An optical encoder reads a glass disc that must run true and flat. This hub carries the disc on the spindle. Zero is the rear face of the spindle's last bearing, and lengths run away from it.
- Spindle: 8.004 diameter, ending 6 mm beyond zero. The hub is pressed on and stops against the bearing's inner ring, about 10.5 across. The outer ring must stay free.
- Disc: glass, 39 outside, 13 bore, 1 thick, glued on with its front at 2 mm. It is centred by eye on its tracks before the glue sets.
- A fixed circuit board stands 13 mm from the axis, up to 0.7 mm beyond zero.
- 3000 rpm, up to 100 °C.
- 20,000 a year.

Run-out of the disc is error in the reading, so the bore and the disc's seat are turned in one chucking. The material is 6061-T6 bar, which cuts quickly and adds little inertia.

The seat is a flange 24 mm across at 2 mm, which gives the glass a ring 5.5 mm wide to be glued to and passes the circuit board with 1 mm to spare. Above it a 12 mm neck leaves the disc 0.5 mm each way for centring.

At the bearing end only a 10 mm abutment touches. The flange starts 0.5 mm further back, clear of the outer ring.

The 7.98 mm bore grips with 0.024 mm. Aluminium grows more than the stainless spindle, but over a rise of 80 °C that takes only about 0.004 mm. All 6 mm of the spindle's end are used, and a small chamfer in the bore leads the hub on.

The model, in OpenSCAD:

```openscad
// Disc hub.

$fn = 96;

SMALL_LEAD = 0.3;
ENCODER_BEARING = [8, 16, 5];
HUB_D = 24;
HUB_NECK_D = 12;
HUB_FLANGE = 2;
HUB_L = 6;
HUB_PRESS = 0.02;
ABUTMENT_D = 10;
RELIEF = 0.5;

bore = (ENCODER_BEARING[0] - HUB_PRESS) / 2;
neck = HUB_NECK_D / 2;
edge = SMALL_LEAD;

module hub() {
    rotate_extrude()
        polygon([
            [bore, edge],
            [bore + edge, 0],
            [ABUTMENT_D / 2, 0],
            [ABUTMENT_D / 2, RELIEF],
            [HUB_D / 2, RELIEF],
            [HUB_D / 2, HUB_FLANGE],
            [neck, HUB_FLANGE],
            [neck, HUB_L - edge],
            [neck - edge, HUB_L],
            [bore, HUB_L]
        ]);
}

hub();
```
